- Insulating body of a connector for two module cards, one above the other. 1,200,000 a year, six a product.
- Datum: x = 0 mid-column, y = 0 at the cage's mouth, z = 0 between the ports.
- Cards: middles z = ±5.95, 9.2 × 1.0, reaching y = 44.3. Module rears stop at y = 47.5, open towards z = 0, with shoulders 2.25 from the card's middle.
- Cage: walls x = ±7.00, roof z = 11.95, plate ending at y = 38.80, cover at y = 60.45. Wall tabs reach in 1.25, tops at z = 8.10 and 5.30.
- Board z = -12.65; plain holes of 1.55 at x = ±6, y = 57.9.
- Ten contact carriers, 0.78 thick at 0.80 pitch, enter from behind. Tops alternate z = 10.97 and 10.47; foot pegs, 1 square, alternate z = -11.3 and -9.5. Barbs catch at y = 55.97.
- Beams 0.2 thick, above and below each card, set 0.2 from their carrier's middle, towards -x above the card and +x below it. Tips at y = 40.6, 0.63 from the card's middle, bending out 0.45.
- Pressing in: 440 N upwards. V-0, 85 °C.

Everything enters along y, so the mould opens that way too, parting through the posts. The material is PBT-GF30 V0, and most faces have 0.5° of draft. Two sizes follow from the way it opens. The nose is 11.0 wide, because the body has narrowed to 11.03 where they meet: a nose of 11.1 would overhang it by 0.04 on each side, and catch. Where the foot seat at x = -3.6 lies in front of a rail, it ends flush with it, at x = -4.025: its full flare would reach 0.11 further out, and the rail would hold the rear core.

The nose stands 2.2 from each card's middle and so passes a centred module's shoulder by 0.05. Each slot is 9.5 × 1.25 at its mouth, with a lead-in. Every beam lies in a groove 0.4 wide that reaches 1.4 from the card's middle. The free tips start just outside the slot, so a card can't stub on them, and they stay clear of the groove's floor when bent. Funnels lead the tips in from behind.

Each carrier has its own seat 0.82 wide, without which ten thickness errors would add up. The roof is cut away in front of y = 56, where the barbs snap up. Behind that it takes the carriers' push and passes it to the cage's roof.

Side ribs ride over the wall tabs. Two posts of 1.45 reach 2.9 below the board's top and locate the connector.

CAD program (CadQuery, mm):

```python
"""Housing. Latch plate, keys and rear cover shut it in; the cage's roof bears on it to press the carriers' tails into the board."""

import cadquery as cq
from math import radians, tan

T, R = 0.25, 0.25  # strip, and the radius inside its folds
GAP = 0.1
PLAY = 0.03
PORT_W = 14
PORT_H = 8.95
BAND = 6
DEPTH = 60.7
HALF_H = BAND / 2 + PORT_H + T
INNER_Z = HALF_H - T
BACK = DEPTH - T  # inner face of the rear cover
BOARD_Z = -HALF_H - 0.45  # the board's top
KEYS = ((49.3, 7.6), (53.7, 4.8))  # roots of the tabs that carry the connectors; the first is set back from the module's end
PLATE_L = 38.8
CARD_Z = BAND / 2 + 2.95
CARD_SLOT, SLOT_END, LEAD_IN = (9.5, 1.25), 47.2, 0.3
WAYS, WAY_PITCH, ROW_SHIFT = 10, 0.8, 0.2
WAYS_X = [(i - (WAYS - 1) / 2) * WAY_PITCH for i in range(WAYS)]
ROWS = [(tier * CARD_Z, side) for tier in (1, -1) for side in (1, -1)]  # the card's height, and the row's side of it
DRAFT, RIB, KEY_PLAY = 0.5, 1, 0.15
BODY_W, BODY_Y, BODY_END, BODY_TOP = 11.2, 48, BACK - PLAY, INNER_Z - PLAY
NOSE_W, NOSE_Y, NOSE_CHAMFER = 11, PLATE_L + PLAY, 0.25  # narrower than the drafted body behind it, so that the mould opens
NOSE_H = 2 * (CARD_Z + 2.2)  # passes under the SFF-8432 module's rear shoulder, which is 2.25 or more from the card's middle
ROOM_W, ROOM_H, POCKET_H = 8.5, 15.2, 6.8  # at the rear face
GROOVE, GROOVE_DRAFT = (0.4, 1.4), 0.25  # width, and depth from the card's middle; each beam lies in a groove
FUNNEL, FUNNEL_Y, FUNNEL_TAPER = (0.6, 1.5), 46.8, 17  # by which its tip enters from behind
POST_D, POST_X, POST_Y, POST_L = 1.45, 6, 57.9, 2.9  # for plain holes of 1.55
SEAT_W = 0.82
CEILINGS, FOOT_PEGS_Z = (11, 10.5), (-11.3, -9.5)  # of kinds A and B: A runs in a groove, B under the rib between two grooves
SEAT_TAPER, RAILS_Z, STACK_W = 7, (-11.5, 9.5), (WAYS - 1) * WAY_PITCH + SEAT_W + PLAY
LATCH_Y = 56


def drafted(start, end, width, height, *places, taper=DRAFT):
    """Blocks about their middles (x, z), which narrow from one y to another."""
    way = 1 if end > start else -1
    length = abs(end - start)
    inset = length * tan(radians(taper))
    return (
        cq.Workplane(cq.Plane(origin=(0, start, 0), xDir=(way, 0, 0), normal=(0, 0, 1)))
        .pushPoints([(way * x, 0, z) for x, z in places])
        .wedge(width, length, height, inset, inset, width - inset, height - inset, centered=(True, False, True))
    )


def row_shift(row):
    return ROW_SHIFT if row % 2 else -ROW_SHIFT


def grooves(start, end, width, depth, taper):
    """One for each beam, from within its card's slot outwards."""
    mouth = CARD_SLOT[1] / 3
    places = [(x + row_shift(row), z + side * (depth + mouth) / 2) for row, (z, side) in enumerate(ROWS) for x in WAYS_X]
    return drafted(start, end, width, depth - mouth, *places, taper=taper)


def card_slots():
    """What the mould's front half forms in the nose: two slots with their lead-ins and grooves."""
    tiers = (0, CARD_Z), (0, -CARD_Z)
    return (
        drafted(NOSE_Y, SLOT_END, *CARD_SLOT, *tiers)
        .union(drafted(NOSE_Y, NOSE_Y + 2 * LEAD_IN, *[size + 2 * LEAD_IN for size in CARD_SLOT], *tiers, taper=30))
        .union(grooves(NOSE_Y, FUNNEL_Y, *GROOVE, GROOVE_DRAFT))
    )


def wafer_room():
    """The hollow of a housing, open behind and below, with the wafers' seats. Rails and guides have no draft."""
    top, bottom = CEILINGS[1] + (BODY_END - LATCH_Y) * tan(radians(DRAFT)), BOARD_Z - RIB
    seats = [(x, FOOT_PEGS_Z[i % 2]) for i, x in enumerate(WAYS_X)]
    flare = 2 * RIB * tan(radians(SEAT_TAPER))
    rails = (
        cq.Workplane("XY")
        .pushPoints([(side * (STACK_W + RIB) / 2, POST_Y, z) for side in (1, -1) for z in RAILS_Z])
        .box(RIB, 2 * (POST_Y - BODY_Y), RIB)  # on through the front wall, so that no seat flares in front of a rail
    )
    return (
        drafted(BODY_END, BODY_Y + RIB, ROOM_W, top - bottom, (0, (top + bottom) / 2))
        .union(drafted(BODY_END, SLOT_END, ROOM_W, ROOM_H, (0, 0)))
        .union(drafted(BODY_END, NOSE_Y + RIB, ROOM_W, POCKET_H, (0, 0)))
        .union(grooves(SLOT_END, FUNNEL_Y, *FUNNEL, FUNNEL_TAPER))
        .union(drafted(BODY_END, LATCH_Y, SEAT_W, RIB, *[(x, CEILINGS[0] - RIB / 2) for x in WAYS_X[::2]], taper=0))
        .union(drafted(BODY_Y + RIB, BODY_Y, SEAT_W + flare, RIB + 2 * PLAY + flare, *seats, taper=SEAT_TAPER))
        .cut(rails)
    )


ribs_z = (*[z + R + T + KEY_PLAY for _, z in KEYS], BOARD_Z)
housing = cq.Workplane("XY")
for end in (BODY_Y, BODY_END):  # the mould parts through the posts
    housing = (
        housing.union(drafted(POST_Y, end, BODY_W, BODY_TOP - BOARD_Z, (0, (BODY_TOP + BOARD_Z) / 2)))
        .union(drafted(POST_Y, end, PORT_W - 2 * GAP, RIB, *[(0, z + RIB / 2) for z in ribs_z]))
        .union(drafted(POST_Y, end, PORT_W - 2 * (R + GAP), RIB, (0, BODY_TOP - RIB / 2)))  # clears the shell's folds
    )
housing = housing.union(drafted(BODY_Y, NOSE_Y, NOSE_W, NOSE_H, (0, 0)))
housing = housing.faces("<Y").edges("|X").chamfer(NOSE_CHAMFER)

posts = (
    cq.Workplane("XY", origin=(0, POST_Y, BOARD_Z - POST_L))
    .pushPoints([(POST_X, 0), (-POST_X, 0)])
    .circle(POST_D / 2)
    .extrude(POST_L + RIB / 2)
)
housing = housing.union(posts).faces("<Z").edges().chamfer(LEAD_IN)

housing = (
    housing.cut(wafer_room())
    .cut(card_slots())
    .cut(drafted(BODY_Y, LATCH_Y, ROOM_W + GAP, 4 * RIB, (0, CEILINGS[1] - LEAD_IN + 2 * RIB)))  # open over the latches
)

result = housing
```
